This cap brings a signal cable out of a motor's rear cover, seals it to IP55 and takes a 50 N pull.

Datum: the middle of the cap's front edge at its base; x back, y across, z outward, mm. The base faces a flat, 20 × 22, across a gasket that must end up 1.15 thick. M2 threads wait in the flat at (7, ±7.5); screws are 10 long with 4 mm heads. The wires go in through a window from x = 3.5 to 14.5, 6.5 wide.

The cable is 6 across. Its axis passes (4.8, 0, 6.6) and leaves outward, leaning 30° to the front. On it sit a rubber sleeve, 8 across and 3 long, to be squeezed by 0.4, and behind that a crimped hexagon, 7.8 across flats and 3 long, which must not turn or pull out.

Height limit 14. Moulds open straight, with no slides; holes at an angle are drilled later. 30,000 a year.

Only the cable hole lies at an angle, and the mould cannot form it. So the cap is injection moulded in PBT with 30% glass, opening straight. The stepped hole is then drilled on a tilted fixture, square to a slanted face moulded for it.

The drilled socket is 7.6 mm across and 3 mm deep, which squeezes the sleeve by 0.4 mm. Behind it a 1.1 mm shoulder with a 6.2 mm hole lets the cable through and stops the hexagon. That shoulder takes the 50 N. The room behind is about 8.2 mm wide, so its walls hold two flats against twist. The window's rim stops the hexagon inward.

Each screw passes a foot 3.8 mm across and 1.15 mm high, which sets the gasket's thickness. The heads rest on ledges 5.5 mm up, leaving 3.35 mm of screw in the metal. Cores in the cheeks avoid thick plastic. The cap is 17 × 19 mm and 9.6 mm high.

The model, in FreeCAD:

```python
"""Encoder cap."""

import FreeCAD as App
import Part
from FreeCAD import Vector
from math import radians, tan

CLEAR = {2: 2.4, 2.5: 2.9, 3: 3.4}
GASKET_GAP = 1.15  # fitted
ROOT_R = 0.5  # in the inside corners of mouldings and castings
MOULD_DRAFT = 1
ENCODER_LEAD_D = 6
SLEEVE_WALL, SLEEVE_L, SLEEVE_SQUEEZE = 1, 3, 0.4
FERRULE_WALL = 0.9
FERRULE_PLAY = 0.2
CAP_WALL, CAP_SHOULDER = 1.4, 1.1
CAP_LEDGE = 5.5
CAP_RECESS_R = 2.3
CAP_FOOT_D = 3.8  # each screw clamps a foot, which sets the gasket's squeeze
ENCODER_CAP_L = 17
ENCODER_CAP_W = 19
ENCODER_CAP_H = 9.6
ENCODER_CAP_WAIST, ENCODER_CAP_TAIL = 11, 11  # where it starts to narrow, and the width of its tail
ENCODER_CAP_SCREWS = ((7, -7.5), (7, 7.5))
ENCODER_CAP_CORES, CAP_CORE_D = ((2.5, 6.9), (11.4, 6.4)), 2.4
ENCODER_LEAD_AT, ENCODER_LEAD_LEAN = (4.8, 6.6), 30
# z points into the cap, along the lead
ENCODER_EXIT = App.Placement(Vector(ENCODER_LEAD_AT[0], 0, ENCODER_LEAD_AT[1]), App.Rotation(Vector(0, 1, 0), 180 - ENCODER_LEAD_LEAN))


def rectangle(x, y, length, width):
    """The corners of a rectangle centred on x, y, anticlockwise."""
    return [(x + i * length / 2, y + j * width / 2) for i, j in ((-1, -1), (1, -1), (1, 1), (-1, 1))]


def rounded_outline(corners, r, z, inset=0):
    """A convex anticlockwise polygon with its corners rounded by r, then moved inward by inset."""
    points = [Vector(x, y, z) for x, y in corners]
    normals = []
    for i, p in enumerate(points):
        d = points[(i + 1) % len(points)] - p
        normals.append(Vector(d.y, -d.x, 0).normalize())
    arcs = []
    for i, p in enumerate(points):
        n1, n2 = normals[i - 1], normals[i]
        centre = p - (n1 + n2) * (r / (1 + n1.dot(n2)))
        middle = (n1 + n2).normalize()
        arcs.append([centre + n * (r - inset) for n in (n1, middle, n2)])
    edges = []
    for i, arc in enumerate(arcs):
        edges.append(Part.Arc(*arc).toShape())
        edges.append(Part.LineSegment(arc[2], arcs[(i + 1) % len(arcs)][0]).toShape())
    return Part.Wire(edges)


def drafted(corners, r, z, amount, draft):
    """The rounded polygon drawn up from z by amount, narrowing as it goes."""
    inset = amount * tan(radians(draft))
    return Part.makeLoft([rounded_outline(corners, r, z), rounded_outline(corners, r, z + amount, inset)], True, True)


def top_edges(shape, z):
    return [e for e in shape.Edges if e.CenterOfMass.z > z - 0.001]


def beyond_exit(depth):
    """All that lies deeper than depth along the lead."""
    return Part.makeBox(100, 100, 100, Vector(-50, -50, depth)).transformed(ENCODER_EXIT.toMatrix())


def socket_d(lead):
    return lead + 2 * SLEEVE_WALL - SLEEVE_SQUEEZE


def ferrule_af(lead):
    return lead + 2 * FERRULE_WALL


def screw_recesses(screws, ways, height):
    """A notch round each screw, open to the sides named by ways."""
    r = CAP_RECESS_R
    recesses = []
    for (x, y), (along, across) in zip(screws, ways):
        plan = rectangle(x + along * r, y + across * r, 2 * r * (1 + abs(along)), 2 * r * (1 + abs(across)))
        recesses.append(drafted(plan, r - 0.01, CAP_LEDGE, height - CAP_LEDGE + 1, -MOULD_DRAFT))
    return recesses


def cap_feet(places):
    feet = []
    for x, y in places:
        base = Vector(x, y, -GASKET_GAP)
        foot = Part.makeCylinder(CAP_FOOT_D / 2, GASKET_GAP, base)
        feet.append(foot.cut(Part.makeCylinder(CLEAR[2] / 2 - 0.05, GASKET_GAP, base)))
    return feet


def screw_holes(screws):
    r = CLEAR[2] / 2 - 0.05
    return [Part.makeCone(r, r + CAP_LEDGE * tan(radians(MOULD_DRAFT / 2)), CAP_LEDGE, Vector(x, y, 0)) for x, y in screws]


ENCODER_CAP_WAYS = [(0, 1 if y > 0 else -1) for x, y in ENCODER_CAP_SCREWS]


def encoder_cap_block():
    """The cap's outer body, with a slanted face between two cheeks where the lead leaves."""
    side = [(0, ENCODER_CAP_W / 2), (ENCODER_CAP_WAIST, ENCODER_CAP_W / 2), (ENCODER_CAP_L, ENCODER_CAP_TAIL / 2)]
    plan = [(x, -y) for x, y in side] + side[::-1]
    block = drafted(plan, 2, 0, ENCODER_CAP_H, MOULD_DRAFT)
    block = block.makeFillet(0.8, top_edges(block, ENCODER_CAP_H))

    low = (socket_d(ENCODER_LEAD_D) + 1.4) / 2
    height = ENCODER_CAP_H + 1
    high = low + height * tan(radians(MOULD_DRAFT))
    x = -ENCODER_CAP_L
    gap = Part.makePolygon([Vector(x, -low, 0), Vector(x, low, 0), Vector(x, high, height), Vector(x, -high, height), Vector(x, -low, 0)])
    scoop = Part.Face(gap).extrude(Vector(2 * ENCODER_CAP_L, 0, 0))
    return block.cut(scoop.cut(beyond_exit(0)))


def encoder_cap_room():
    """The room behind the lead's socket, whose walls hold the ferrule's flats, and two cores in each cheek. The rim of the cover's window stops the ferrule inward."""
    plan = rectangle(ENCODER_CAP_L / 2 + 0.5, 0, ENCODER_CAP_L - 2 * CAP_WALL - 1, ferrule_af(ENCODER_LEAD_D) + FERRULE_PLAY + 0.2)
    height = ENCODER_CAP_H - CAP_WALL
    room = drafted(plan, 1.5, 0, height, MOULD_DRAFT)
    room = room.makeFillet(ROOT_R, top_edges(room, height))
    room = room.common(beyond_exit(SLEEVE_L + CAP_SHOULDER))
    cores = [
        Part.makeCone(CAP_CORE_D / 2, CAP_CORE_D / 2 - 0.15, CAP_LEDGE + 1, Vector(x, side * y, 0))
        for x, y in ENCODER_CAP_CORES
        for side in (-1, 1)
    ]
    return [room] + cores


def encoder_cap_shell():
    shell = encoder_cap_block()
    for tool in encoder_cap_room():
        shell = shell.cut(tool)
    for tool in screw_recesses(ENCODER_CAP_SCREWS, ENCODER_CAP_WAYS, ENCODER_CAP_H):
        shell = shell.cut(tool)
    for tool in screw_holes(ENCODER_CAP_SCREWS):
        shell = shell.cut(tool)
    return shell.multiFuse(cap_feet(ENCODER_CAP_SCREWS)).removeSplitter()


cap = encoder_cap_shell()
for r, depth in (
    (socket_d(ENCODER_LEAD_D) / 2, SLEEVE_L),
    (ENCODER_LEAD_D / 2 + 0.1, SLEEVE_L + CAP_SHOULDER + 0.2),
):
    cap = cap.cut(Part.makeCylinder(r, depth).transformed(ENCODER_EXIT.toMatrix()))

result = cap
Part.show(result)
```
